- Two propeller blades on a model aircraft change pitch together. This piece sits on a sliding sleeve and pushes a link to each blade, while it turns with the propeller at 9,000 rpm.
- The brass sleeve is 8 mm outside and slides on a 5 mm shaft with 0.03 mm of play, which must not close up. It offers 5 mm of length.
- Each link ends in a clevis 3.2 mm wide, with a 2 mm steel pin 11 mm from the shaft's axis, on opposite sides. The pins lie across the shaft's direction, and the links run along it.
- Push and pull: 24 N in flight, 160 N if the blades jam and the servo stalls.
- Quantity: ten a year.

A ring with two arms is all that's needed, milled from 6061 at its full 5 mm thickness.

The arms are 3 mm wide, so each clevis runs with 0.2 mm of play. Half the jam load, 80 N, acts 4.7 mm from the ring. On a section 3 wide and 5 deep that is 30 MPa, so the arms stay plain, with 1.6 mm fillets at their roots. The ring is 13 mm across, about 2.5 mm of wall.

A press fit would squeeze the thin sleeve and take up its 0.03 mm of play. The bore is therefore 8.03 mm and bonded with retaining compound: 160 N over 126 mm² is 1.3 MPa. The pins are pressed into holes reamed 0.02 mm under size, so the wear is in the replaceable links. Both holes come from one jig, at the same height in the 5 mm thickness, since a pin that sits further along the shaft than the other would give the blades unequal pitch.

CAD program (build123d, mm):

```python
"""Yoke."""

from functools import cache
from build123d import *

PIN_PRESS = 0.02  # a hole that holds a pin is reamed so much under size
BOND = 0.03  # play for the retaining compound that holds the yoke on its sleeve against push and pull
YOKE_T = 5
YOKE_D = 13
YOKE_BORE = 8 + BOND
PUSHER_ARM = 11


def at(origin, z=(0, 0, 1), x=None):
    return Location(Plane(origin, x_dir=x, z_dir=z))


UNDER = (Align.CENTER, Align.CENTER, Align.MAX)


def drilled(d, depth, *places):
    with Locations(*places):
        Cylinder(d / 2, depth, align=UNDER, mode=Mode.SUBTRACT)


def holes(d, points):
    with Locations(*points):
        Circle(d / 2, mode=Mode.SUBTRACT)


@cache
def make_yoke():
    with BuildPart() as yoke:
        with BuildSketch() as plan:
            Circle(YOKE_D / 2)
            Rectangle(3, 2 * PUSHER_ARM + YOKE_T)
            fillet([v for v in plan.vertices() if 1 < abs(v.Y) < YOKE_D / 2], 1.6)
            holes(YOKE_BORE, [(0, 0)])
        extrude(amount=YOKE_T / 2, both=True)
        drilled(2 - PIN_PRESS, 3, *[at((1.5, s * PUSHER_ARM, 0), (1, 0, 0)) for s in (-1, 1)])
    return yoke.part


result = make_yoke()
```
